- Holds every rear connection of a spin coater. It is fitted out on the bench, then placed from inside behind a window in the rear panel.
- Seen from behind, in mm from the window's middle.
- Window: 120 x 70. M3 screws come through the panel at (±66, ±36). The floor is 42.5 below the middle.
- Fixed by pipes inside: drain fitting at (50, -22), exhaust port at (-44.5, -17).
- Free to place: pump fitting, mains inlet, RS232, USB and RS485 sockets.
- Drain and pump fittings: M14 thread, 17 hexagon.
- Exhaust and data sockets: 23.6 body, 26 x 31 flange behind the plate, M3 screws at (-9.5, 12) and (9.5, -12) from each centre.
- Inlet: body 26.6 x 30.1, flange 45.4 x 34 outside, M3 screws 36 apart.
- Earth: a bought 6.3 x 0.8 tab, spot welded inside at (-57, 18), takes a lead from a stud in the cabinet.
- Plugs and tubes are pushed in by hand. No drip may fall on an electrical socket.
- Yearly need: 200.

Two pipes fix the drain and the exhaust; everything else is arranged round them. The plate is a flat piece of 1.21 mm mild steel, because it needs little but accurate holes, and the laser cuts those in one go. The earth tab is spot welded on next, and masked while the plate is powder coated. The coat insulates, so the screws alone can't be trusted to earth the metal round the mains inlet.

The three data sockets stand in a row 17 mm above the middle. At 35 mm pitch their flanges are 9 mm apart. The mains inlet goes in the middle below them. The pump fitting sits at (32.5, -8.5), 22.1 mm from the drain; a 17 mm hexagon is 19.6 mm across its corners, so the two clear each other however they are turned. Nothing electrical lies below either fitting, so drips fall free.

The plate measures 143 x 83 mm. It overlaps the window by 11.5 mm at the sides and 6.5 mm above and below, and clears the floor by 1 mm. Six 4.2 mm holes take clinched M3 nuts, for the panel's four screws and the inlet's two, so nobody has to hold a nut inside the cabinet.

CAD program (build123d, mm):

```python
"""Connector plate, seen from behind. The origin is 44 below the window's middle, on the plate's outer face. The earth tab is not drawn."""

from build123d import *

CLEAR = {3: 3.4, 4: 4.5, 5: 5.5, 6: 6.6, 8: 9}
CLINCH_HOLE = {3: 4.2, 4: 5.4}
D_HOLE = 24
D_SCREWS = [(-9.5, 12), (9.5, -12)]
SHEET = 1.21
WINDOW_AT = (0, 44)
PORT_PLATE = (143, 83)
PLATE_SCREWS = [(x, WINDOW_AT[1] + h) for x in (-66, 66) for h in (-36, 36)]
RS232_AT, REAR_USB_AT, RS485_AT, EXHAUST_AT = (-35, 61), (0, 61), (35, 61), (-44.5, 27)
D_PORTS = [RS232_AT, REAR_USB_AT, RS485_AT, EXHAUST_AT]
INLET_AT = (0, 27.5)
INLET_CUT = (27, 30.5)
INLET_SCREWS = [(-18, 0), (18, 0)]
PUMP_AT = (32.5, 35.5)
DRAIN_AT = (50, 22)
BULKHEAD_THREAD = 14


def around(centre, offsets):
    return [(centre[0] + u, centre[1] + v) for u, v in offsets]


PORT_SCREWS = [p for port in D_PORTS for p in around(port, D_SCREWS)]
BELOW = (Align.CENTER, Align.CENTER, Align.MAX)


def spots(points, z=0, turn=Location()):
    return [Pos(x, y, z) * turn for x, y in points]


def bore(places, d, depth):
    """Flat-bottomed holes."""
    with Locations(*places):
        Cylinder(d / 2, depth, align=BELOW, mode=Mode.SUBTRACT)


with BuildPart() as plate:
    with BuildSketch():
        with Locations(WINDOW_AT):
            RectangleRounded(*PORT_PLATE, 2)
        with Locations(INLET_AT):
            RectangleRounded(*INLET_CUT, 2, mode=Mode.SUBTRACT)
    extrude(amount=-SHEET)
    bore(spots(D_PORTS), D_HOLE, SHEET)
    bore(spots(PORT_SCREWS), CLEAR[3], SHEET)
    bore(spots([PUMP_AT, DRAIN_AT]), BULKHEAD_THREAD + 0.3, SHEET)
    bore(spots(PLATE_SCREWS + around(INLET_AT, INLET_SCREWS)), CLINCH_HOLE[3], SHEET)

result = plate.part
```
